- Clamps the outer ring of a motor's locating bearing, so that the shaft can't shift along its axis.
- Datum: the bearing's exposed face. Its outer ring is 35 mm outside and 29 mm inside, with 0.6 mm broken edges. Seals and the inner ring lie within, and the inner ring turns with a circlip on it.
- The bearing stands 0.2 mm out of its seat; its width may be 0.12 mm under size.
- Round the seat: a flat floor with three M3 threads on a 42 mm circle, in a recess 50 mm across and 8.2 mm deep. Clear of the threads, two cable windows 13 mm wide break through the floor, to 20.9 mm from the axis. A lead runs through each.
- Axial force on the bearing, toward this part: up to 150 N.
- Inside a closed housing, up to 110 °C.
- Quantity: 4,000 a year.

The bearing's height varies by more than a tenth, so a rigid plate would either rock or leave play. I use a flat ring of 2 mm spring steel instead. Its screws pull it down past the bearing's edge, it dishes slightly, and it keeps pressing at any height in the tolerance.

The bore is 30 mm: 1 mm more than the outer ring's, so it touches only that ring and stays clear of seals and circlip. The outside is 49.6 mm, 0.2 mm a side within the recess. Three 3.4 mm holes take the M3 screws, whose heads end well below the recess's rim.

The outline is plain and 4,000 a year hardly repay a die, so it is cut by laser from hard strip, which needs no heat treatment afterwards.

The rim stands up to 4 mm out into the cable windows, where a lead that shifts could chafe on the sharp edges that a laser leaves. So the rings are tumbled after cutting, until all edges are rounded by 0.2 mm. That still leaves a flat 1.7 mm wide over the bearing's outer ring.

The part in build123d (millimetres):

```python
"""Bearing retainer."""

from build123d import *

CLEAR = {2.5: 2.9, 3: 3.4, 4: 4.5, 5: 5.5}
RETAINER_D, RETAINER_BORE, RETAINER_T = 49.6, 30, 2
RETAINER_CIRCLE_D = 42
RETAINER_SCREW_ANGLE = 90
RETAINER_EDGE_R = 0.2  # tumbled after cutting: the rim stands out into the cable windows


def make_ring(outside, bore, length):
    with BuildPart() as ring:
        with BuildSketch():
            Circle(outside / 2)
            Circle(bore / 2, mode=Mode.SUBTRACT)
        extrude(amount=length)
    return ring.part


with BuildPart() as retainer:
    add(make_ring(RETAINER_D, RETAINER_BORE, RETAINER_T))
    with PolarLocations(RETAINER_CIRCLE_D / 2, 3, RETAINER_SCREW_ANGLE):
        Hole(CLEAR[3] / 2)
    fillet(retainer.edges().filter_by(GeomType.CIRCLE), RETAINER_EDGE_R)

result = retainer.part
```
